Pleated covers 142 mm wide slide along the top of a machine's two side walls. They need an edge on each side to keep them on line.

Dimensions are from the wall's top face and its side face.

- Wall: steel tube 150 mm wide with 12 mm corner radii and 8 mm thick sides. The covers run along its centreline from 88 to 3520 mm.
- The cover's lower edge rides 10 mm above the wall.
- A gear passes with its underside 28 mm above the wall, and reaches to within 2 mm of the side face.
- Other fittings on the wall's top start 30 mm in from the side face.
- Load: only the sideways push of the cloth.
- Water and grit, in plain view of the operator.
- Four per machine, 800 a year.

Stock 25 x 25 x 3 steel angle does the whole job. One leg lies on the wall, the other stands flush with its side. Two of them leave 150 - 2 x 3 = 144 mm, so a 142 mm cover has 1 mm of play on each side.

The upright leg ends 25 mm up. It holds the lowest 15 mm of the cloth and passes 3 mm under the gear. The flat leg ends 5 mm short of the other fittings.

The tube's corner is round for its first 12 mm, so the screw holes sit 16 mm in, where the angle bears on flat steel. Six 5.5 mm holes at 660 mm hold the 3432 mm length. Their heads stay below the cloth's edge. The piece is sawn, drilled and powder-coated; bent sheet would add a long fold and gain nothing.

The model, in build123d:

```python
"""Bellows guide."""

from build123d import *

def row(count, pitch, middle=0):
    return [middle + (i - (count - 1) / 2) * pitch for i in range(count)]


UP = (0, 0, 1)
CLEAR = {4: 4.5, 5: 5.5, 6: 6.6, 8: 9, 10: 11, 12: 13.5}
WALL_Y = 30
WALL_TUBE = 100
UPRIGHT_PITCH = 1130
WALL_L = 3 * UPRIGHT_PITCH + WALL_TUBE
WALL_END = WALL_Y + WALL_L
GUIDE, GUIDE_WALL, GUIDE_Y = 25, 3, (88, WALL_END)
GUIDE_L = GUIDE_Y[1] - GUIDE_Y[0]
GUIDE_HOLE = 16
GUIDE_HOLES = row(6, 660)


def at(point, way):
    return Plane(origin=point, z_dir=way).location


def rods(points, way, d, length, mode=Mode.ADD):
    with Locations(*[at(p, way) for p in points]):
        Cylinder(d / 2, length, align=(Align.CENTER, Align.CENTER, Align.MIN), mode=mode)


def holes(points, way, d, depth):
    rods(points, way, d, depth, Mode.SUBTRACT)


def outline(plane, points, radii=0):
    """A face through corner points, each rounded to its radius."""
    radii = [radii] * len(points) if isinstance(radii, (int, float)) else radii
    face = Face(Wire.make_polygon(points))
    for r in set(radii) - {0}:
        corners = [Vector(p) for p, own in zip(points, radii) if own == r]
        face = face.fillet_2d(r, [v for v in face.vertices() if any((Vector(v) - c).length < 1e-6 for c in corners)])
    return plane * face


def prism(plane, points, length, radii=0, mode=Mode.ADD):
    extrude(outline(plane, points, radii), amount=length, dir=plane.z_dir, mode=mode)


def along_x(x):
    """Sketch in y and z, extrude toward +x."""
    return Plane.YZ.offset(x)


with BuildPart() as guide:
    t = GUIDE_WALL
    prism(along_x(-GUIDE_L / 2), [(0, 0), (GUIDE, 0), (GUIDE, t), (t, t), (t, GUIDE), (0, GUIDE)], GUIDE_L)
    holes([(x, GUIDE_HOLE, 0) for x in GUIDE_HOLES], UP, CLEAR[5], t)

result = guide.part
```
